Each of a robot's two "eyes" is a glowing ring with a headlamp in its middle, and this part is the dark iris between them. Measured from the face's front surface, the acrylic ring has a 79 mm bore that ends 2 mm behind it on a ledge with a 72 mm opening. A glass lens, 44 mm across and 55 g, must be held with its flat back 8 mm in front of the surface. One circuit board, 16 mm behind the surface, carries both the ring's LEDs and, in the middle, those of the headlamp, which are switched separately. The front sees rain. 100 a year.

Two lights on one board would bleed into each other, so the iris continues backwards as a tube. It has a 40 mm bore and a 2 mm wall, and ends 3 mm short of the board, which keeps the headlamp's light inside and the ring's outside.

In front, a 78.4 mm disc, 2.5 mm thick, drops into the ring with 0.3 mm of play and is bonded on the ledge. From it a barrel rises to 11 mm. The lens sits there in a recess 44.8 mm wide and 3 mm deep, on a 2.4 mm shoulder, with room round it for adhesive that seals out rain.

The thin tube, disc and barrel are one print in PA12 powder, dyed black right into the surface, so that small scratches don't show white and stray light is absorbed.

CAD program (CadQuery, mm):

```python
"""Eye bezel. The dark iris, with the barrel that holds the headlamp lens."""

import cadquery as cq

EYE_BORE = 79
LENS_D = 44

seat = LENS_D / 2 + 0.4
bezel = (
    cq.Workplane("XZ")
    .polyline([
        (EYE_BORE / 2 - 0.3, -2),
        (EYE_BORE / 2 - 0.3, 0.5),
        (seat + 2, 0.5),
        (seat + 1.5, 11),
        (seat, 11),
        (seat, 8),
        (20, 8),
        (20, -13),
        (22, -13),
        (22, -2),
    ])
    .close()
    .revolve(360, (0, 0, 0), (0, 1, 0))
)

# the foot of the barrel, where it meets the iris
bezel = bezel.edges("%CIRCLE").edges(cq.selectors.RadiusNthSelector(-2)).fillet(2)

result = bezel
```
